A finger presses this cap to switch a classroom controller on and off. It sits on the stem of a latching switch and shows through a window 8.5 mm square, with 2.9 mm corners, in a roof 1.6 mm thick. Heights are from the roof's outer face. The stem is 3.0 mm in diameter, its tip stands 1.4 mm above the face, and it has a 3.2 mm bead 0.9 mm below the tip. It travels 1.8 mm, and the switch's body starts 2.8 mm below the face. The cap must stay within reach when latched down, push on by hand after the box is closed, and not fall off. Pupils press with perhaps 10 N, often off centre. We need 10,000 a year.

Travel sets the height. The cap stands 2.6 mm proud, so 0.8 mm still shows when it is latched down. It is 3.2 mm tall in all, which puts its rim 0.6 mm inside the window when up and leaves 0.4 mm above the switch's body when pressed.

At 7.6 mm square it has 0.45 mm of play on each side of the window, so an off-centre push does not jam it. The top edge is rounded by 0.9 mm for the finger.

The box is already closed when the cap goes on, so it snaps. Its mouth is 3.14 mm and passes over the 3.2 mm bead, which then settles in a groove. Above that a 2.94 mm seat grips the stem's tip. A roof of 1.2 mm takes the push.

It is a small ABS moulding, parted at its rim, where the gate mark stays below the roof.

The model, in CadQuery:

```python
"""Power button. A cap on the switch's stem; z = 0 is its rim."""

import cadquery as cq

BUTTON_W = 7.6
BUTTON_PROUD = 2.6
SWITCH_STEM_D = 3
STEM_BEAD_D, BUTTON_SNAP = 3.2, 0.06  # the cap's mouth is BUTTON_SNAP smaller than the bead on the switch's stem


def turned(*outline):
    """A solid of revolution about z from (radius, z) corners."""
    return cq.Workplane("XZ").polyline(outline).close().revolve(360, (0, 0, 0), (0, 1, 0))


def bead(d, z):
    """A ramped ring, d across at height z, that keeps a pressed piece from walking off."""
    return turned((d / 2 - 0.3, z - 0.7), (d / 2, z - 0.1), (d / 2, z + 0.1), (d / 2 - 0.3, z + 0.7))


high = BUTTON_PROUD + 0.6
groove = high - 2.1
rim = cq.Sketch().rect(BUTTON_W, BUTTON_W).vertices().fillet(2.5)
top = cq.Sketch().rect(BUTTON_W - 0.2, BUTTON_W - 0.2).vertices().fillet(2.4)

cap = (
    cq.Workplane("XY")
    .placeSketch(rim, top.moved(cq.Location((0, 0, high))))
    .loft()
    .faces(">Z")
    .edges()
    .fillet(0.9)
    .cut(cq.Workplane("XY").circle(SWITCH_STEM_D / 2 - 0.03).extrude(high - 1.2))
    .cut(cq.Workplane("XY").circle((STEM_BEAD_D - BUTTON_SNAP) / 2).extrude(groove))
    .cut(bead(STEM_BEAD_D, groove))
)

result = cap
```
